This plate joins everything on a press loader's traverse carriage. Zero lies on its back, midway between the guide blocks and 25 mm above the plate's own middle. Behind it are four guide blocks, 97.4 mm long and 60 high, centred at x = ±58, z = ±85, each with M8 threads 10 mm deep on a 40 mm square. A ball-nut bracket, 44 × 56 mm, has its centre at z = −145, with M8 threads at ±12 and ±17 from there and two 6 mm dowels at x = ±12. A buffer holder centred on zero has M8 threads at x = ±42 and 8 mm dowels at x = ±20; it takes 10 kN along x, 31 mm behind the plate. In front goes a lift saddle, 216 × 250 mm, with M8 bolts at x = ±96, z = 0 and ±85. A 25 mm wide chain post hangs by M8 screws at x = −86.5, z = −137 and −165. 300 a year.

The outline follows the neighbours. The blocks span 213.4 mm, so 216 mm covers them and matches the saddle. The plate runs from 125 mm above zero to 175 below, 2 mm past the nut bracket.

It has to lie flat on blocks and saddle at once, so it is 20 mm 6061-T6 plate, milled from the front. Aluminium keeps the moving mass down. All screws into the back pieces are sunk in counterbores 9 mm deep, because the saddle covers most of them. That leaves 11 mm under each head, and an M8 × 20 reaches 9 mm into a block's 10 mm thread.

The buffer's 10 kN shouldn't rest on friction. Its two 8 mm dowels take 5 kN each, 99 MPa. Dowels that stand this close enter holes reamed 0.02 mm over size, and so do the nut bracket's. For the saddle I tap six M8 threads right through and ream two 8 mm dowel holes, 192 mm apart at z = −42. The post gets two more M8 threads.

The part in CadQuery (millimetres):

```python
"""Carriage plate."""

import cadquery as cq


def row(pitch, count):
    return [(k - (count - 1) / 2) * pitch for k in range(count)]


def grid(u, v, about=(0, 0)):
    return [(about[0] + a, about[1] + b) for a in (-u, u) for b in (-v, v)]


def moved(spots, u=0, v=0):
    return [(a + u, b + v) for a, b in spots]


def both(half):
    return -half, half


CLEARANCE = {3: 3.4, 4: 4.5, 5: 5.5, 6: 6.6, 8: 9, 16: 18}
COUNTERBORE = {5: (9.5, 6), 6: (11, 7), 8: (14, 9)}  # diameter, depth
LEAD_IN = 0.5  # chamfer at every seat, pilot and dowel hole
DOWEL = 6
STOUT_DOWEL = 8
DOWEL_SLIP = 0.02  # where they stand close, the piece that slips over them is reamed so much over size
BEAM_Z = 1315
RAIL_30 = dict(along=20, across=20)
BEAM_H = 200
RAIL_Z = 85  # each rail from the beam's middle
SCREW_DOWN = 45  # traverse screw under the beam
CARRIAGE_W, CARRIAGE_T, CARRIAGE_LOW, CARRIAGE_TOP = 216, 20, -175, 125
BLOCKS = grid(58, RAIL_Z)
BLOCK_SCREWS = [spot for block in BLOCKS for spot in grid(RAIL_30["along"], RAIL_30["across"], block)]
NUT_Z = -BEAM_H / 2 - SCREW_DOWN
BUFFER_BLOCK_BOLTS, BUFFER_BLOCK_DOWELS = [(x, 0) for x in both(42)], [(x, 0) for x in both(20)]
BRACKET_BOLTS, BRACKET_DOWELS = grid(12, 17), [(-12, 0), (12, 0)]
SADDLE_BOLTS = [(x, z) for x in (-96, 96) for z in row(85, 3)]
SADDLE_DOWELS, SADDLE_DOWEL = [(x, -42) for x in both(96)], 8  # the saddle has a slot for the first and a hole for the second
POST_X = -86.5
POST_SCREWS = (1150, 1178)


def seat(body, spots, d):
    """A reamed or bored hole, H7, with its lead-in."""
    return body.pushPoints(spots).cskHole(d, d + 2 * LEAD_IN, 90)


plate = (
    cq.Workplane("XZ", origin=(0, -CARRIAGE_T, 0))
    .moveTo(0, (CARRIAGE_LOW + CARRIAGE_TOP) / 2)
    .rect(CARRIAGE_W, CARRIAGE_TOP - CARRIAGE_LOW)
    .extrude(-CARRIAGE_T)
    .edges("|Y")
    .fillet(5)
    .pushPoints(BLOCK_SCREWS + moved(BRACKET_BOLTS, v=NUT_Z) + BUFFER_BLOCK_BOLTS)
    .cboreHole(CLEARANCE[8], *COUNTERBORE[8])
)
plate = seat(plate, moved(BRACKET_DOWELS, v=NUT_Z), DOWEL + DOWEL_SLIP)
plate = seat(plate, BUFFER_BLOCK_DOWELS, STOUT_DOWEL + DOWEL_SLIP)
plate = plate.pushPoints(SADDLE_BOLTS).hole(8)
plate = seat(plate, SADDLE_DOWELS, SADDLE_DOWEL)
plate = plate.pushPoints([(POST_X, z - BEAM_Z) for z in POST_SCREWS]).hole(8)

result = plate
```
